An exoskeleton's battery slides down a rail on the wearer's back. Design one half of its case; a mating half with a tongue, 0.9 mm thick and 1.2 high, closes it on the middle plane. Datum: x outward from the rail's face, y up from the rail's catch, z = 0 on the middle plane.

- Contents, 1.15 kg: cells filling x 5 to 58, y −119 to 144, and 26.2 mm each side of z = 0; their holder and protection board, x 17 to 46, y −142 to 144, and 27 mm each side.
- Rail: a T-slot, its mouth 5.8 wide and 3.6 deep, then 16.8 wide and 10 deep.
- Catch: two sprung balls of 3.5 mm press in from the slot's sides at y = 0, 5.2 mm inside the rail's face, and reach 0.7 mm into whatever they hold.
- A connector 16 mm high leaves the case toward the rail, from y = −117 to −101, on a neck 4.6 thick.
- Changed by hand several times a day, sometimes dropped; must resist flame.
- 200 a year.

A case that holds lithium cells and gets dropped calls for flame-retardant ABS, welded shut. At 200 a year a small open-and-shut mould pays, so everything is drawn along z, the walls with 1° of draft.

The half shell is 62 × 304 mm and 29.3 deep, with 2 mm walls, which leaves 27.3 mm for the cell holder's 27 mm. The 0.3 mm between them is for glue and tolerance: a half 29 mm deep would leave nothing, and a holder slightly oversize would keep the seam open. The mating half needs the same room, so its designer is asked to make it 29.3 mm deep too. A large 30 mm radius rounds the lower outer corner.

Half of a T-shaped rib is moulded on the rail side: a 2.5 mm half neck, and a head reaching 8 mm from the middle. Whole, it is 5 and 16 mm wide and slides with 0.4 mm a side. It starts above the connector, so it doesn't get in its way.

At y = 0 the rib is parted by 2.8 mm at the seam, which the draft widens to 3.1 mm at the head's end, 8 mm out. A 3.5 mm ball that enters by 0.7 mm is 2.8 mm wide there, so the case has 0.14 mm of play each way. A shallow mark outside shows the place.

The seam has a rebate 1.3 mm deep for the other half's tongue.

The part in build123d (millimetres):

```python
"""Battery shell B. The rail's face is at x = 107.6 and its catch at y = 385; this half lies at negative z."""

import math
from functools import cache
from build123d import *

DRAFT = 1
SEAM_STEP = 1.2
REBATE = 1
PACK_X = (108, 170)
PACK_Y = (231, 535)
PACK_HALF = 29.3  # leaves the cell holder 0.3 for glue and tolerance
PACK_WALL = 2
CONTACT_Y = 268
DETENT_Y = 385


def outline(*corners):
    """A face through corners (x, y), or (x, y, radius) where they are rounded."""
    if sum(a[0] * b[1] - a[1] * b[0] for a, b in zip(corners, corners[1:] + corners[:1])) < 0:
        corners = corners[::-1]
    points, turns = [Vector(c[0], c[1]) for c in corners], []
    for k, (p, corner) in enumerate(zip(points, corners)):
        if len(corner) < 3 or not corner[2]:
            turns.append((p, None, p))
            continue
        back, on = (points[k - 1] - p).normalized(), (points[(k + 1) % len(points)] - p).normalized()
        half = math.acos(back.dot(on)) / 2
        reach = corner[2] / math.tan(half)
        turns.append((p + back * reach, p + (back + on).normalized() * (corner[2] / math.sin(half) - corner[2]), p + on * reach))
    edges = []
    for (a, middle, b), (after, _, _) in zip(turns, turns[1:] + turns[:1]):
        edges += [Edge.make_three_point_arc(a, middle, b)] if middle else []
        edges += [Edge.make_line(b, after)] if (after - b).length > 1e-5 else []
    return Face(Wire(edges))


def symmetric(*half):
    """An outline from its right half, listed upward."""
    return outline(*half, *[(-x, *rest) for x, *rest in half[::-1] if x])


def oblong(x0, x1, y0, y1, r=0, at=lambda *corner: corner):
    return outline(at(x0, y0, r), at(x1, y0, r), at(x1, y1, r), at(x0, y1, r))


def pad(sketch, z0, z1, on=Plane.XY, mode=Mode.ADD):
    for face in sketch if isinstance(sketch, list) else [sketch]:
        extrude(on.offset(z0) * face, amount=z1 - z0, dir=on.z_dir, mode=mode)


def pocket(sketch, z0, z1, on=Plane.XY):
    pad(sketch, z0, z1, on, Mode.SUBTRACT)


def rim(part, z):
    """The outer edges of a part's faces at height z."""
    return [e for f in part.faces().filter_by(Plane.XY) if abs(f.center().Z - z) < 1e-4 for e in f.outer_wire().edges()]


def pack_shape(inset):
    (x0, x1), (y0, y1) = PACK_X, PACK_Y
    return outline((x0 + inset, y0 + inset, 7 - inset), (x1 - inset, y0 + inset, 30 - inset), (x1 - inset, y1 - inset, 7 - inset), (x0 + inset, y1 - inset, 7 - inset))


def pack_skin(inset):
    """Half of the battery's outside, or its room, with a degree of draft."""
    with BuildPart() as skin:
        extrude(pack_shape(inset), PACK_HALF - inset, taper=DRAFT)
        fillet(rim(skin.part, PACK_HALF - inset), 5 - inset)
    return skin.part


def pack_room():
    with BuildPart() as room:
        add(pack_skin(PACK_WALL))
        extrude(oblong(PACK_X[0] - 1, PACK_X[0] + 3, CONTACT_Y, CONTACT_Y + 16), 2.4, taper=DRAFT)  # the contact's neck passes here
    return room.part


@cache
def pack_half():
    x = PACK_X[0]
    with BuildPart() as shell:
        add(pack_skin(0))
        for y0, y1 in ((CONTACT_Y + 22, DETENT_Y - 1.4), (DETENT_Y + 1.4, PACK_Y[1] - 10)):  # half of the T-rib, parted for the detent
            pad(oblong(x - 6, x + 1, y0, y1), 0, 2.5)
            extrude(oblong(x - 6.6, x - 4.2, y0, y1), 8, taper=DRAFT)
        add(pack_room(), mode=Mode.SUBTRACT)
        mark = symmetric((3, -16), (3, -14.5), (0.75, -14.5), (0.75, 14.5), (3, 14.5), (3, 16))  # it shows where the detent holds
        extrude(Pos(x + 9, DETENT_Y, PACK_HALF - 0.6) * mark, 1, taper=-3 * DRAFT, mode=Mode.SUBTRACT)
    return shell.part


half = pack_half()
within = pack_shape(REBATE)

with BuildPart() as shell:
    add(half.mirror(Plane.XY))
    pocket(within, -SEAM_STEP - 0.1, 0)

result = shell.part
```
